In a palletizing robot, a rod runs parallel to the lower arm and keeps the elbow's levelling plate from tilting. Design that rod.

- Pivot centres: 1,155 mm apart, with parallel axes and a common middle plane.
- Lower pivot: turns on a fixed 50 mm pin, through two taper roller bearings 50 × 72 × 15 and two seals 72 mm across and 7 mm wide. The neighbouring lug's face is 32 mm from the middle plane.
- Upper pivot: holds a 50 mm pin firmly over 36 mm. The plate that turns on it begins 22 mm from the middle plane.
- Load: up to 5 kN along the line of centres in an emergency stop, in either direction.
- Wood dust, two shifts a day.
- Quantity: 300 a year.

Two thick ends and a slender middle suit a casting, and 300 a year pays for the pattern. I use ductile iron, sand cast with the parting in the middle plane and then bored at both ends.

The lower eye is 56 mm wide and 90 mm across. It takes a bearing and a seal from each side, against a shoulder between them. The upper lug is 36 mm wide. Both leave 4 mm to their neighbours.

Between them runs an I-section 32 mm wide with a 10 mm web. It bows about 95 mm off the line of centres, so the load also bends it: 5 kN × 95 mm = 475 N m. Together with the direct pull this makes about 20 MPa, low for ductile iron even when reversing. A solid rib crosses the middle. Three bosses with 8 mm through holes let the long casting be clamped while its ends are bored.

The part in CadQuery (millimetres):

```python
"""Rear link, lying along X: the lower pivot is at the origin, the upper one at X = 1155.

Y runs along the pivots' axes, with the middle plane at Y = 0; the near side is +Y, the far side -Y.
"""

import math
import cadquery as cq

LOWER_ARM = 1155
DRAFT = 1.5
SLOPE = math.tan(math.radians(DRAFT))


def outline(points, z, inset=0.0):
    """A wire at height z round anticlockwise corners (x, y, radius), set in all round by inset."""
    spots = [cq.Vector(x, y) for x, y, _ in points]
    ways = [(b - a).normalized() for a, b in zip(spots, spots[1:] + spots[:1])]
    bends = []
    for k, spot in enumerate(spots):
        way_in, way_out = ways[k - 1], ways[k]
        turn = math.atan2(way_in.cross(way_out).z, way_in.dot(way_out))
        left_in, left_out = cq.Vector(-way_in.y, way_in.x), cq.Vector(-way_out.y, way_out.x)
        middle, radius = (left_in + left_out).normalized(), math.copysign(points[k][2], turn)
        centre = spot + middle * (radius / math.cos(turn / 2))
        bends.append([centre - way * (radius - inset) for way in (left_in, middle, left_out)])
    path = cq.Workplane("XY", origin=(0, 0, z)).moveTo(bends[0][0].x, bends[0][0].y)
    for bend, following in zip(bends, bends[1:] + bends[:1]):
        path = path.threePointArc(bend[1], bend[2]).lineTo(following[0].x, following[0].y)
    return path.close().val()


def slab(points, y0, y1, edge):
    """A drafted wall with the outline (X, Z) at y0, which narrows to y1 and is rounded there."""
    inset = SLOPE * abs(y1 - y0)
    wall = cq.Solid.makeLoft([outline(points, -y0), outline(points, -y1, inset)], True)
    return (
        cq.Workplane(obj=wall)
        .faces("<Z" if y1 > y0 else ">Z").edges().fillet(edge)
        .rotate((0, 0, 0), (1, 0, 0), 90)
    )


def dish(points, floor, mouth, edge=4):
    """A cast recess with the outline (X, Z) at its mouth."""
    return slab(points, mouth, floor, edge)


def turned(centre, profile):
    """A profile (radius, y), revolved about an axis along Y through centre (X, Z)."""
    return (
        cq.Workplane("XY", origin=(centre[0], 0, centre[1]))
        .polyline(profile).close()
        .revolve(360, (0, 0, 0), (0, 1, 0))
    )


def boss(centre, radius, width):
    """A cast boss along Y that narrows away from the parting."""
    y = width / 2
    end = radius - SLOPE * y
    return turned(centre, [(0, -y), (end, -y), (radius, 0), (end, y), (0, y)])


LEAD_IN = 0.8

# taper roller bearing 32910
BEARING_BORE = 50
BEARING_OUTER = 72
BEARING_WIDTH = 15
SEAL_ROOM = 8
CUP_PRESS = 0.05
EYE_R = 45
EYE_W = 56
LUG_W = 36

REAR_BOSSES = [(97, 25), (575, 98), (1062, 20)]
REAR_BOSS_Y = 20

rim = [(4, -38, 5), (210, 20, 600), (590, 76, 1700), (LOWER_ARM - 6, -41, 5), (LOWER_ARM + 6, 38, 5), (590, 164, 1000), (-6, 42, 5)]
webs = [[(128, 10, 16), (212, 32, 100), (400, 58, 900), (538, 64, 28), (538, 134, 28), (400, 115, 800), (124, 57, 16)],
        [(622, 63, 24), (780, 48, 1200), (1028, -2, 18), (1034, 54, 18), (780, 111, 800), (622, 131, 24)]]

# An I-section with a bearing eye at one end and a pin's lug at the other
link = cq.Workplane("XY")
for way in (-1, 1):
    side = slab(rim, 0, 16 * way, 3)
    for web in webs:
        side = side.cut(dish(web, 5 * way, 17 * way))
    link = link.union(side) if link.solids().size() else side

link = link.union(boss((0, 0), EYE_R, EYE_W)).union(boss((LOWER_ARM, 0), EYE_R, LUG_W))
for centre in REAR_BOSSES:
    link = link.union(boss(centre, 14, 2 * REAR_BOSS_Y).faces("<Y or >Y").edges().fillet(2))

# Two bearing seats with a shoulder between them
seat_r = (BEARING_OUTER - CUP_PRESS) / 2
shoulder_r = (BEARING_OUTER - 6) / 2
mouth = EYE_W / 2
floor = mouth - BEARING_WIDTH - SEAL_ROOM
link = link.cut(turned((0, 0), [
    (0, -mouth), (seat_r + LEAD_IN, -mouth), (seat_r, -mouth + LEAD_IN), (seat_r, -floor), (shoulder_r, -floor),
    (shoulder_r, floor), (seat_r, floor), (seat_r, mouth - LEAD_IN), (seat_r + LEAD_IN, mouth), (0, mouth),
]))

# A bore for a link pin, with its lead-in on the far side
pin_r = BEARING_BORE / 2
link = link.cut(turned((LOWER_ARM, 0), [
    (0, -LUG_W / 2), (pin_r + LEAD_IN, -LUG_W / 2), (pin_r, -LUG_W / 2 + LEAD_IN), (pin_r, LUG_W / 2), (0, LUG_W / 2),
]))

# Clamping holes
link = link.cut(cq.Workplane("XZ").pushPoints(REAR_BOSSES).circle(8 / 2).extrude(REAR_BOSS_Y + 1, both=True))

result = link
```
